A network cable plug needs 200,000 lower housing halves a year, each to hold the edge card against a 90 N insertion push and to stop the latch under a 90 N pull. In mm from the plug's middle (x), front shoulder (y, forward) and underside in the cage (z), the card is 16.42 wide with its faces at z 2.3 and 3.3 and edge notches 3.2 long at y 40.5, cut in to x ±7.0. The upper half meets this one at z 3.3, or 4.5 behind the shoulder, and has sills up to z 4.4 from y 41.2 forward, under eyes 1.4 wide at x ±7.7. M1.6 screws with 3.2 x 1.3 heads enter from below at x ±6.8, y -10 and -29; the latch's ears, at y -14.8 to -12.8 and down to z 0.1, travel 2 back; a cable collar (neck 9.6, y -35, z 4.5, with a flange 12 wide at y -33.5 to -31.8) pulls with 125 N, shared with the upper half, against cage flaps at y 18.6.

The card push and the latch stop both call for stiff metal in small sections, so this is a zinc die casting, nickel plated over copper. Two posts fill the card's notches with 0.1 mm of play at each end. The straight contact is about 0.7 x 1 mm a side, so 90 N gives 64 MPa on the card's edge.

The posts rise to z 5.5 and end in hooks that reach 0.9 mm forward over the upper half's sills. They hold the nose shut without screws there. The gap under them is 0.05 mm before plating, and a slide in the die forms it.

Notches 4 mm long take the 2 mm ears, so their two ends set the 2 mm travel. Behind the shoulder the belly drops to z -1.5, which sinks the screw heads just below the surface. The screw holes are cored, 1.8 mm widening to 2.1. A 30 degree lead-in under the front lip lifts the plug over the cage's edge.

CAD program (CadQuery, mm):

```python
"""Bottom shell."""

import math
import cadquery as cq

WIDTH = 18.35
TIP = 58.3
REAR = -35
BODY_FRONT = -0.1
BELLY = -1.5
STOP = TIP - 10.1  # QSFP-DD stop face
LATCH = STOP - 29.6  # QSFP-DD latch shoulders
CARD_W = 16.42
CARD_T = 1.0
CARD_Z = 2.3
SEAM, AXIS = CARD_Z + CARD_T, 4.5  # behind the shoulder, under the slider's arms, the seam steps up to the cable's axis
OUTSIDE, INSIDE, CORNER, PLAY = 0.6, 2, 0.4, 0.1  # drafts, usual corner radius, running clearance
MOUTH = 43.5
CHIN = 45
LIP_END = 49.3
LIP_W = 14.2
LIP_LEAD, LIP_ANGLE = 0.5, 30  # lifts the plug over the edge of the cage's floor
LABEL_W, LABEL_Y, LABEL_DEPTH, KEEL_CHAMFER = 15.2, (10.4, 40), 0.15, 0.7
FLOOR = 0.9
REAR_FLOOR = 0.3
REAR_CEILING = 9.3
WALL = 1.2
WIDE_ROOM, NARROW_ROOM, TRACK_ROOM, CHIP_ROOM, CHANNEL = 15.4, 14, 13.3, 12.8, 10.2
WAIST, CHANNEL_END, CHANNEL_R = 22.3, -7.6, 0.9
CARD_ROOM = 0.3  # keeps the metal off the card's tracks; the card's edges rest on the bed
POST_X, POST_Y, POST_W, POST_L, POST_TOP = 7.7, 40.5, 1.2, 3, 5.5
HOOK_Z = 4.4
HOOK_L = 0.9
HOOK_ROOM = 0.05  # under the hooks, taken up by the plating of both shells
POST_BACK, POST_FRONT = POST_Y - POST_L / 2, POST_Y + POST_L / 2
PIVOT = POST_FRONT - HOOK_L + PLAY
SCREW_X, SCREW_YS, SEAT_D, SEAT_Z = 6.8, (-10, -29), 4.2, -0.15
CLEAR_D = 1.8
SCREWS = [(side * SCREW_X, y) for y in SCREW_YS for side in (-1, 1)]
STRIP = 0.5
STROKE = 2
ARM_X, ARM_Z, FINGER_Z = 8.85, (1.5, 7), (2.9, 5.6)  # ARM_X: the middle of the strip
ARM_END = 17.6
FINGER_END = 21.2
JOG_Y = 11.5
JOG = 0.85
SHOULDER_X, LEAD_L = 8.9, 1.6  # the shoulders' edge lies 0.2 under the wedge's crest, and slopes out to the side
GUIDE_Y, GUIDE_Z, GUIDE_W = 15.3, (0.9, 7.6), 0.75  # tongues at an arm's end run in grooves, so that it can't spring out
EAR_Y, EAR_Z = (-14.8, -12.8), 0.1  # the ear that stops the slider both ways
LUG_Y = -12.8
TRACK, POCKET = ARM_X - STRIP / 2 - 0.15, ARM_X - JOG - STRIP / 2 - PLAY
HOOK_ON = 4.4  # the slider goes on this far back, with its bridge behind the shell
SPRING_X = 6.8
SPRING_D = 1.8
SPRING_FITTED = 8
SPRING_FRONT = LUG_Y - STRIP / 2
SPRING_SEAT, SEAT_L = SPRING_FRONT - SPRING_FITTED, 1.2
JACKET_Y = (-40, -23)
TAPE_BACK = -30.5
TOOTH_YS, TOOTH_W, TOOTH_D = (-29.6, -26.8, -24), 1.2, 7.7  # three ribs in each shell bite into the taped braid
JOINT_Y = (4, 5.2)
COLLAR_D = 12
NECK_D, FLANGE_W, FLANGE_Y = 9.6, COLLAR_D, (-33.5, -31.8)
GATE_ROOM = 0.7  # beside the flange, for the stub of its gate, whichever way up it lies


def block(width, y0, y1, z0, z1, x=0, r=CORNER, draft=INSIDE, edge=0):
    """A drafted block that has its full size at z0; edge rounds its far face."""
    plane = cq.Plane((x, (y0 + y1) / 2, z0), (1, 0, 0), (0, 0, z1 - z0))
    outline = cq.Sketch().rect(width, y1 - y0)
    if r:
        outline = outline.vertices().fillet(r)
    part = cq.Workplane(plane).placeSketch(outline).extrude(abs(z1 - z0), taper=draft)
    if edge:
        part = part.faces(">Z" if z1 > z0 else "<Z").edges().fillet(edge)
    return part


def run(angle, step):
    return step / math.tan(math.radians(angle))


def across(*outline):
    """A side view (y, z), right across the plug."""
    return cq.Workplane("YZ").polyline(outline).close().extrude(WIDTH, both=True)


def rod(d, y0, y1, x=0, z=AXIS):
    return cq.Workplane("XZ", origin=(x, y0, z)).circle(d / 2).extrude(y0 - y1)


def seam_side(up):
    """What both shells have open toward the seam: tracks, latch pockets, spring pockets, cable rooms. up: 1 top, -1 bottom."""
    side = up > 0
    track, finger = ARM_Z[side] + up * PLAY, FINGER_Z[side] + up * PLAY
    start, roof = (SEAM, REAR_CEILING) if side else (AXIS, REAR_FLOOR)
    pocket = AXIS + up * (SPRING_D / 2 + 0.15)
    shoulder = (
        cq.Workplane("XY", origin=(0, 0, SEAM))
        .polyline([(SHOULDER_X, LATCH - 1), (WIDTH, LATCH - 1), (WIDTH, LATCH + LEAD_L), (WIDTH / 2, LATCH + LEAD_L), (SHOULDER_X, LATCH)])
        .close()
        .extrude(track - SEAM)
    )
    channel = (
        block(CHANNEL, FLANGE_Y[1] - 1, CHANNEL_END + 3, start, roof, r=0)
        .edges("|Y")
        .edges(">Z" if side else "<Z")
        .fillet(CHANNEL_R)
    )
    part = (
        block(4, REAR - 1, LATCH - 1, SEAM, track, TRACK + 2, r=0, draft=1)
        .union(block(4, JOG_Y - HOOK_ON, LATCH, SEAM, track, POCKET + 2, r=0, draft=0.5))
        .union(block(4, LATCH - 1, FINGER_END + 0.3, SEAM, finger, POCKET + 2, r=0, draft=0.5))
        .union(block(GUIDE_W, GUIDE_Y - HOOK_ON - 0.3, ARM_END + 0.4, SEAM, GUIDE_Z[side] + up * 0.15, POCKET + GUIDE_W / 2, r=0, draft=0.5))
        .union(shoulder)
        .union(block(SPRING_D + 0.2, SPRING_SEAT if side else SPRING_SEAT - SEAT_L - PLAY, LUG_Y + 0.5, AXIS, pocket, SPRING_X, r=0.1, draft=1))
        .union(block(3, SPRING_FRONT - HOOK_ON - 0.6, LUG_Y + 0.5, AXIS, pocket, SPRING_X + 1.5, r=0, draft=1))
        .mirror("YZ", union=True)
        .union(block(NARROW_ROOM, CHANNEL_END, -WALL, start, roof, r=1, edge=CORNER))
        .union(channel)
    )
    for y in TOOTH_YS:
        part = part.cut(block(CHANNEL + 1, y - TOOTH_W / 2, y + TOOTH_W / 2, roof, start, r=0))
    return (
        part.union(block(FLANGE_W + 2 * GATE_ROOM, FLANGE_Y[0] - 0.05, FLANGE_Y[1] + PLAY, AXIS, AXIS + up * (NECK_D / 2 + PLAY), draft=1))
        .union(rod(TOOTH_D, TAPE_BACK, JACKET_Y[1]))
        .union(rod(NECK_D, REAR - 1, FLANGE_Y[0] + 0.5))
    )


def bottom_form():
    """The bottom shell as seen from outside."""
    flat = WIDTH / 2 - KEEL_CHAMFER
    keel = (  # in the cage it is shallower, with chamfered edges
        cq.Workplane("XZ", origin=(0, BODY_FRONT, 0))
        .polyline([(-flat, 0), (-flat - 1, 1), (-flat - 1, BELLY), (flat + 1, BELLY), (flat + 1, 1), (flat, 0)])
        .close()
        .extrude(BODY_FRONT - CHIN)
    )
    part = (
        block(WIDTH, REAR, CHIN, SEAM, BELLY, draft=OUTSIDE)
        .cut(keel)
        .union(block(LIP_W, MOUTH, LIP_END, SEAM, 0, r=0.8, draft=OUTSIDE))
        .cut(across((LIP_END - run(LIP_ANGLE, LIP_LEAD), 0), (LIP_END, 0), (LIP_END, LIP_LEAD)))
        .cut(block(LABEL_W, *LABEL_Y, 0, LABEL_DEPTH, r=1))
    )
    for x, y in SCREWS:  # screw seats, open to the side
        part = part.cut(block(2 * SEAT_D, y - SEAT_D / 2, y + SEAT_D / 2, BELLY, SEAT_Z, x + math.copysign(SEAT_D / 2, x), r=SEAT_D / 2 - 0.1, draft=3))
    return part


def hook_throat(front=POST_FRONT + 1):
    """The room under the hooks."""
    root = HOOK_Z + HOOK_ROOM
    return across((PIVOT - PLAY, SEAM), (front, SEAM), (front, root + PLAY / 2), (POST_FRONT, root + PLAY / 2), (PIVOT - PLAY, root))


part = (
    bottom_form()
    .cut(across((MOUTH, SEAM), (TIP, SEAM), (TIP, FLOOR), (MOUTH + 0.1, FLOOR)))
    .union(block(2 * TRACK, REAR, 0, SEAM, AXIS, r=0, draft=1))
    .cut(block(CARD_W + 2 * PLAY, WAIST - PLAY, MOUTH + 1, SEAM, CARD_Z, r=0.2, draft=1))  # the card's bed
    .cut(block(NARROW_ROOM, CHANNEL_END + 2, WAIST + 2, AXIS, CARD_Z, r=0.5, draft=0.5))
    .cut(block(NARROW_ROOM, CHANNEL_END + 2, JOINT_Y[1] + 3, CARD_Z, FLOOR, r=0.5))
    .cut(block(CHIP_ROOM, JOINT_Y[1], WAIST + 4, CARD_Z, FLOOR, r=1, edge=CORNER))
    .cut(block(WIDE_ROOM, WAIST + 1, POST_BACK - 0.8, CARD_Z, FLOOR, r=1, edge=CORNER))
    .cut(block(TRACK_ROOM, POST_Y - 8, MOUTH - WALL, CARD_Z, FLOOR, r=1, edge=CORNER))
    .cut(block(TRACK_ROOM, POST_Y - 5, MOUTH + 1, CARD_Z, CARD_Z - CARD_ROOM, r=0))
    .cut(seam_side(-1))
)
for side in (-1, 1):
    part = (
        part.union(block(POST_W + 0.4, POST_BACK, POST_FRONT, CARD_Z, SEAM, side * (POST_X + 0.2), draft=0))
        .union(block(POST_W, POST_BACK, POST_FRONT, SEAM, POST_TOP, side * POST_X).cut(hook_throat()))
        .cut(block(2, EAR_Y[0] - STROKE, EAR_Y[1], ARM_Z[0], EAR_Z - 0.15, side * (TRACK + 1.03), r=0, draft=0))  # its ends stop the slider
    )
for x, y in SCREWS:
    part = part.cut(cq.Workplane(obj=cq.Solid.makeCone(CLEAR_D / 2, CLEAR_D / 2 + 0.15, AXIS - SEAT_Z, cq.Vector(x, y, SEAT_Z))))

result = part
```
